Magnets of a servo motor's rotor are bonded to a row of four of these, which carry the torque to the shaft and the magnets' flux from pole to pole.

- Shaft: ground to 70.06 mm, with two opposite keys 20 mm wide that stand 4.5 mm proud.
- Magnets: six 48° arcs round each, with an inner radius of 50 mm.
- Length: the row is 220 mm, shared equally, and each share also holds a 3 mm plate.
- The keys are 200 mm long with round ends, centred in the row, so the outer two pieces get only 32 mm of straight key.
- Torque: 263 N m peak over the row, both ways, at up to 2,000 r/min; no play, and no unbalance from the keys' side.
- 4,800 a year.

It has to carry flux, so it is plain iron: mild steel, turned and bored from hollow bar. The length is 220 / 4 − 3 = 52 mm and the outside 100 mm.

The bore is 70 mm H7, up to 0.06 mm tight on the shaft, so the sleeve is shrunk on and has no play when the torque reverses. The keys are there in case the grip slips. If they took everything, each sleeve would pass 66 N m, or 0.89 kN a key at a radius of 37 mm. On 32 × 4.5 mm that is only 6 MPa.

Two keyways face each other, which keeps the sleeve in balance. They are broached right through, 20.04 mm wide and 4.9 mm deep, so the key's top stays 0.4 mm clear and cannot push the sleeve off centre. Of the 15 mm wall, 10.1 mm remain over the middle of each keyway and 8.9 mm at its corners. The round edges, inside and outside, have 0.5 mm chamfers.

CAD program (CadQuery, mm):

```python
"""Rotor sleeve."""

import cadquery as cq

CORE_L = 220
SLEEVES = 4
ROW_L = CORE_L / SLEEVES
LOCATOR_T = 3
SLEEVE_L = ROW_L - LOCATOR_T
SLEEVE_R = 50
KEY_W = 20
KEYWAY_DEPTH = 4.9
SHAFT_BODY_D = 70

SLEEVE_EDGE = 0.5
KEYWAY_W = KEY_W + 0.04

keyways = cq.Workplane("XY").box(
    SHAFT_BODY_D + 2 * KEYWAY_DEPTH, KEYWAY_W, SLEEVE_L, centered=(True, True, False)
)

sleeve = (
    cq.Workplane("XY")
    .circle(SLEEVE_R)
    .circle(SHAFT_BODY_D / 2)
    .extrude(SLEEVE_L)
    .edges("%CIRCLE")
    .chamfer(SLEEVE_EDGE)
    .cut(keyways)
)

result = sleeve
```
